For checking taught paths, a robot carries a 240 mm disc with a pen and pointers, about 1.4 kg in all, and this piece holds the disc 30 mm in front of the robot's tool face while it spins at up to 600°/s. The tool face is 63 mm across with a 31.5 mm recess 6 mm deep, four M6 threads at 45° on a 50 mm circle, and on the same circle at −90° a 6 mm dowel that stands out 5 mm. The disc is 10 mm thick and has four 6.6 mm holes in line with those threads and two 6.05 mm dowel holes at 0 and 180° on that circle; it must go back in the same place each time it is taken off, and 500 sets a year are supplied.

Returning to the same place matters more here than strength, so every joint is centred and clocked, and fits only one way round. The hub is turned from 6061-T6, light on the flange and strong enough for 1.4 kg.

It is a 63 mm cylinder, 30 mm long, as wide as the tool face. A spigot of 31.46 mm, 5 mm long, centres it in the recess and stops 1 mm short of the bottom, so the faces meet first. A 6.05 mm hole, 7 mm deep, slips over the robot's dowel.

On the disc's side two reamed 6 mm holes, 7 mm deep, take pressed dowels on the 50 mm circle, at 0 and 170°. The hub keeps them, and the disc slips on and off. If they stood opposite each other, the disc would also go on half a turn out, with the pen on the wrong side. With one at 170°, a disc that is turned round sits 4.4 mm off centre, and the screws can't enter. The disc's designer is asked to move its dowel hole at 180° to 170° on the same circle; with the hole at 180° the disc doesn't go on this hub.

Four 6.6 mm holes run right through, so the same long M6 screws clamp disc and hub to the robot and no second set is needed. A 20 mm bore passes through the middle.

CAD program (FreeCAD, mm):

```python
"""Tool hub. The robot's tool face lies at z = 34, and the disc's side looks up."""

import math
import FreeCAD as App
import Part
from FreeCAD import Vector

FLANGE_X = -100  # wrist centre to the tool face
LEAD = 0.6  # lead-in chamfer of seats and spigots
SLIP = 0.04
CLEAR = 6.6  # for M6 screws
Z = Vector(0, 0, 1)


def polar(r, angle, z=0):
    return Vector(r * math.cos(math.radians(angle)), r * math.sin(math.radians(angle)), z)


def turned(profile):
    """A profile of (radius, height) turned about the z axis."""
    points = [Vector(r, 0, z) for r, z in profile]
    return Part.Face(Part.makePolygon(points + points[:1])).revolve(Vector(0, 0, 0), Z, 360)


def dowelled(point, out, d, depth=7):
    """A blind reamed hole, with the drill that goes first 1 mm deeper."""
    r, pilot, deep = d / 2, (d - 0.2) / 2, depth + 1
    hole = turned([
        (0, -deep - pilot * math.tan(math.radians(20))),
        (pilot, -deep),
        (pilot, -depth),
        (r, -depth),
        (r, 0),
        (0, 0),
    ])
    hole.Placement = App.Placement(point, App.Rotation(Z, out))
    return hole


FLANGE_SEAT_X = -66
TOOL_FACE = FLANGE_SEAT_X - FLANGE_X
ISO_D, ISO_RECESS, ISO_PCD, ISO_DOWEL = 63, 31.5, 50, 6
DOWEL_AT = polar(ISO_PCD / 2, -90, TOOL_FACE)
HUB_LENGTH = 30
BORE_R = 10
SPIGOT_R = ISO_RECESS / 2 - SLIP / 2
BOTTOM, TOP = TOOL_FACE - 5, TOOL_FACE + HUB_LENGTH

TOOL_HUB = [
    (BORE_R, BOTTOM + LEAD),
    (BORE_R + LEAD, BOTTOM),
    (SPIGOT_R - LEAD, BOTTOM),
    (SPIGOT_R, BOTTOM + LEAD),
    (SPIGOT_R, TOOL_FACE),
    (ISO_D / 2 - LEAD, TOOL_FACE),
    (ISO_D / 2, TOOL_FACE + LEAD),
    (ISO_D / 2, TOP - LEAD),
    (ISO_D / 2 - LEAD, TOP),
    (BORE_R + LEAD, TOP),
    (BORE_R, TOP - LEAD),
]

# Each dowel is pressed into one piece, and slips into the next. The disc's two aren't opposite each other, so it fits only one way round
DISC_DOWELS, DOWEL_SLIP_D = [polar(ISO_PCD / 2, angle, TOP) for angle in (0, 170)], ISO_DOWEL + 0.05

TOOL_HUB_CUTS = [Part.makeCylinder(CLEAR / 2, HUB_LENGTH, polar(ISO_PCD / 2, 45 + k * 90, TOOL_FACE)) for k in range(4)]
TOOL_HUB_CUTS.append(dowelled(DOWEL_AT, -Z, DOWEL_SLIP_D))
TOOL_HUB_CUTS += [dowelled(p, Z, ISO_DOWEL) for p in DISC_DOWELS]

result = turned(TOOL_HUB).cut(TOOL_HUB_CUTS)
Part.show(result)
```
